The elbow of a robot arm is driven by this upright shaft, which links a motor's rotor hub below to a belt pulley above and turns without end. On its axis, with z = 0 at the hub's top face: the hub has a 24 mm bore and six M4 clearance holes on a 39 mm circle; two 30 x 42 x 7 bearings sit at z = 11.5 to 18.5 and 70.5 to 77.5, inner rings 33.8 mm across, and are entered from below; a sleeve reaches from there to z = 90 under an M30 x 1.5 nut 7 high; the pulley sits at z = 103 with a 28 mm bore 4.5 deep, five M3 screws and a 3 mm dowel at 60° steps on a 22 mm circle. A fixed tube runs up the middle, steadied by a 15.85 mm plastic guide at z = 94 to 102. The motor gives 10 N m peak, the belt pulls 300 N at z = 109.5, and 300 are built yearly.

Because the shaft enters its bearings from below, nothing above the lower seat may exceed 30 mm. So one 30 mm diameter runs through both bearings and the sleeve and ends in the nut's thread. The nut holds the shaft even with the pulley off.

I turn and thread it from 303 bar. A 33.6 mm shoulder carries the lower bearing and touches only its inner ring. Below it a 48 mm flange, 6 thick, has M4 threads right through, and a 24 mm pilot centres the hub. At the top a 28 mm pilot, 5 long, centres the pulley, and the dowel clocks it.

The 16 mm bore lets the plastic guide run with 0.15 mm of play. It leaves the pulley's M3 threads 1.5 mm of wall on either side, the tightest place in the part. Bending is light: 300 N × 35.5 mm at the upper bearing, over 2440 mm³, is 4.4 MPa.

CAD program (build123d, mm):

```python
"""Inner spindle."""

import math
from dataclasses import dataclass
from build123d import *

EDGE = 0.4
INNER_BEARING = (30, 42, 7)
INNER_SHOULDER_D = 33.6
INNER_Z = 527
INNER_TOP = 630
INNER_BORE = 16
INNER_BOLT_R = 11
HUB_BOLT_R = 19.5
INNER_BEARING_Z = 538.5
PRESS = 0.02
SLIP = 0.03
THREAD_PITCH = {2: 0.4, 2.5: 0.45, 2.845: 0.635, 3: 0.5, 4: 0.7, 5: 0.8, 6: 1, 8: 1.25}
DRILL_POINT = 140


def polar(r, angle, about=(0, 0)):
    return about[0] + r * math.cos(math.radians(angle)), about[1] + r * math.sin(math.radians(angle))


def circle_of(r, count, start=0, about=(0, 0)):
    return [polar(r, start + 360 * k / count, about) for k in range(count)]


def on_top(z, points):
    return [Pos(x, y, z) for x, y in points]


def on_underside(z, points):
    return [Pos(x, y, z) * Rot(180, 0, 0) for x, y in points]


def spun(points):
    """The solid that an outline of (radius, z) sweeps about Z."""
    return Solid.revolve(Face(Wire.make_polygon([(r, 0, z) for r, z in points])), 360, Axis.Z)


@dataclass
class Holes:
    """A row of a hole table. Each place lies in the mouth, with its z out of the metal."""

    name: str
    places: list
    d: float
    depth: float
    through: bool = False
    thread: float = 0
    thread_depth: float = 0
    reamed: bool = False
    counterbore: tuple = ()
    countersink: float = 0
    seat: float = 0

    def cutter(self):
        r, steps = self.d / 2, []
        if self.counterbore:
            wide, deep = self.counterbore
            steps = [(wide / 2, 0), (wide / 2, -deep), (r, -deep)]
        elif self.countersink:
            steps = [(self.countersink / 2, 0), (r, r - self.countersink / 2)]
        elif self.thread and self.through:
            r = self.thread / 2
        elif self.thread:
            steps = [(self.thread / 2, 0), (self.thread / 2, -self.thread_depth), (r, -self.thread_depth)]
        point = 0 if self.through else r / math.tan(math.radians(DRILL_POINT / 2))
        mouth, *steps = steps or [(r, 0)]
        return spun([(0, 0.2), (mouth[0], 0.2), mouth, *steps, (r, -self.depth), (0, -self.depth - point)])

    def seats(self, at=Location()):
        """Where the screws' heads bear, with the piece standing at that place."""
        return [at * p * Pos(0, 0, -self.seat) for p in self.places]


def tapped(name, places, m, depth, through=False):
    pitch = THREAD_PITCH[m]
    return Holes(name, places, round((m - pitch) * 20) / 20, depth if through else depth + 3 * pitch, through, m, depth)


def reamed(name, places, d, depth, through=False):
    return Holes(name, places, d, depth, through, reamed=True)


def table(*rows):
    return {row.name: row for row in rows}


def drill(holes):
    """Cuts a hole table into the piece that is being built."""
    for row in holes.values():
        with Locations(row.places):
            add(row.cutter(), mode=Mode.SUBTRACT)


def corners(sketch, outer=True):
    """The outer or the inner corners of a sketch; where the outline runs on smoothly there is none."""
    found = []
    for face in sketch.faces():
        for vertex in face.vertices():
            here = Vector(*vertex)
            ways = [e % 0 if (e @ 0 - here).length < 1e-4 else -(e % 1) for e in face.edges() if min((e @ t - here).length for t in (0, 1)) < 1e-4]
            between = sum(ways, Vector())
            if len(ways) == 2 and between.length > 0.02 and face.is_inside(here + between.normalized() * 0.05) == outer:
                found.append(vertex)
    return found


def half_section(profile, edge=EDGE):
    """A turned piece's half section from its corners (diameter, z). Outer corners are chamfered by edge, or by a third
    number; a negative one is a radius."""
    points = [(p[0] / 2, p[1]) for p in profile]
    with BuildSketch() as section:
        with BuildLine():
            Polyline(*points, close=True)
        make_face()
        outer = [Vector(*v) for v in corners(section.sketch) if v.X > 0]
        for point, corner in zip(points, profile):
            size = corner[2] if len(corner) > 2 else edge * any((v - Vector(point)).length < 1e-4 for v in outer)
            vertex = section.vertices().sort_by_distance(point)[0]
            if size > 0:
                chamfer(vertex, size)
            elif size < 0:
                fillet(vertex, -size)
    return Plane.XZ * section.sketch


INNER_H, INNER_SEAT, INNER_D, INNER_FLANGE, INNER_PILOT, INNER_PILOT_L = INNER_TOP - INNER_Z, INNER_BEARING_Z - INNER_Z, 48, 6, 24, 4
PULLEY_PILOT = 28
PULLEY_PILOT_L = 5
NUT_THREAD_TOP = INNER_H - PULLEY_PILOT_L
INNER_SPINDLE = [
    (INNER_BORE, -INNER_PILOT_L), (INNER_PILOT - SLIP, -INNER_PILOT_L), (INNER_PILOT - SLIP, 0), (INNER_D, 0), (INNER_D, INNER_FLANGE),
    (INNER_SHOULDER_D, INNER_FLANGE), (INNER_SHOULDER_D, INNER_SEAT), (INNER_BEARING[0], INNER_SEAT), (INNER_BEARING[0], NUT_THREAD_TOP, 0.5),
    (PULLEY_PILOT - SLIP, NUT_THREAD_TOP), (PULLEY_PILOT - SLIP, INNER_H), (INNER_BORE, INNER_H),
]
*PULLEY_BOLTS, PULLEY_DOWEL = circle_of(INNER_BOLT_R, 6)
HUB_BOLTS = circle_of(HUB_BOLT_R, 6)
INNER_SPINDLE_HOLES = table(
    tapped("Pulley screws", on_top(INNER_H, PULLEY_BOLTS), 3, 7.5),
    reamed("Pulley dowel", on_top(INNER_H, [PULLEY_DOWEL]), 3 - PRESS, 5),
    tapped("Hub screws", on_underside(0, HUB_BOLTS), 4, INNER_FLANGE, through=True),
)
profile = INNER_SPINDLE
holes = INNER_SPINDLE_HOLES
edge = EDGE

with BuildPart() as piece:
    revolve(half_section(profile, edge), Axis.Z)
    drill(holes or {})

result = piece.part
```
